A small latch holds a breaker's mechanism closed. When it has tripped, this torsion spring must bring it back under the catch. Positions are from the latch's pivot; "right" is from the pole's middle.
- Hub on the latch, inside the coil: 5.6 mm diameter.
- Moving seat: 1.6 mm peg on the latch, 0.2 mm above and 5.5 mm behind the pivot. It swings 11.8° downward at a trip.
- Fixed seat: flat case wall, 4.3 mm below the pivot, square to the panel.
- Room: 3 to 5.65 mm right.
- A bimetal trips the latch at 10.3 mm from the pivot and has only about 5 N to give (estimate), so the spring may take very little of it.
- The breaker has two poles, each with its own latch, spring and bimetal. The latches are keyed together and turn as one, so either bimetal must turn both.
- It must push in every position of the latch.
- 400,000 a year, hooked in by hand.

The bimetal has little force to spare, so this spring should be just strong enough to turn a light lever. It is coiled from 0.4 mm stainless 301 wire with 3.6 turns of 6.6 mm mean diameter.

The rate is 190,000 × π × 0.4⁴/64 / (π × 6.6 × 3.6) = 3.2 N·mm/rad, or 0.056 N·mm per degree. Wound up by 45° when fitted, it gives at most 2.5 N·mm. The bimetal that trips first turns both latches against both springs, which costs it 2 × 2.5 / 10.3 = 0.49 N, a tenth of what it has. At full trip the 56.8° give 3.2 N·mm a spring, or 0.62 N for the two. The large preload keeps this rise small and leaves a push at rest.

The coil is 3.6 × 0.5 + 0.4 = 2.2 mm high in 2.65 mm of room. A trip tightens it slightly, and it still clears the hub by over 0.2 mm a side. One leg, 5.1 mm long, leans its end on the wall; the other, 5.5 mm, reaches past the peg.

The model, in CadQuery:

```python
"""Latch spring, drawn as fitted: wound up by 45° from a free shape of 3.5 turns of 6.8 mm mean diameter.

The origin is on the pivot's axis, 3.4 mm right of the pole's middle; z points right.
LATCH_PEG has x up and y to the front, and the leg angles count from x toward y.
The finished model is turned back by 170°, so that its first leg starts on the x axis.
"""

from math import acos, atan2, copysign, degrees
import cadquery as cq

LATCH_PEG = cq.Vector(0.2, -5.5)
PEG_R = 0.8


def bearing(v):
    return degrees(atan2(v.y, v.x))


def leg_angle(post, reach, way):
    """Where a spring's leg leaves its coil to bear on a post."""
    return bearing(post) - way * degrees(acos(reach / post.Length))


LATCH_SPRING = (0.4, 3.3, 170, leg_angle(LATCH_PEG, 3.5 + PEG_R, -1) - 3 * 360, (5.1, 5.5))


def helix_with_legs(wire, r, pitch, angle, legs):
    """A coil about z that starts on the x axis; a negative angle winds it left-handed."""
    way, rise = copysign(1, angle), pitch * abs(angle) / 360
    section = cq.Workplane("XZ").center(r, 0).circle(wire / 2)
    helix = cq.Wire.makeHelix(pitch, rise, r, lefthand=way < 0)
    coil = section.sweep(helix, isFrenet=True)
    first_leg = cq.Workplane("XZ").center(r, 0).circle(wire / 2).extrude(way * legs[0])
    last_leg = (
        cq.Workplane("XZ")
        .center(r, 0)
        .circle(wire / 2)
        .extrude(-way * legs[1])
        .rotate((0, 0, 0), (0, 0, 1), angle)
        .translate((0, 0, rise))
    )
    return coil.union(first_leg).union(last_leg)


def torsion_spring(wire, r, start, end, legs):
    return helix_with_legs(wire, r, wire + 0.1, end - start, legs)


result = torsion_spring(*LATCH_SPRING)
```
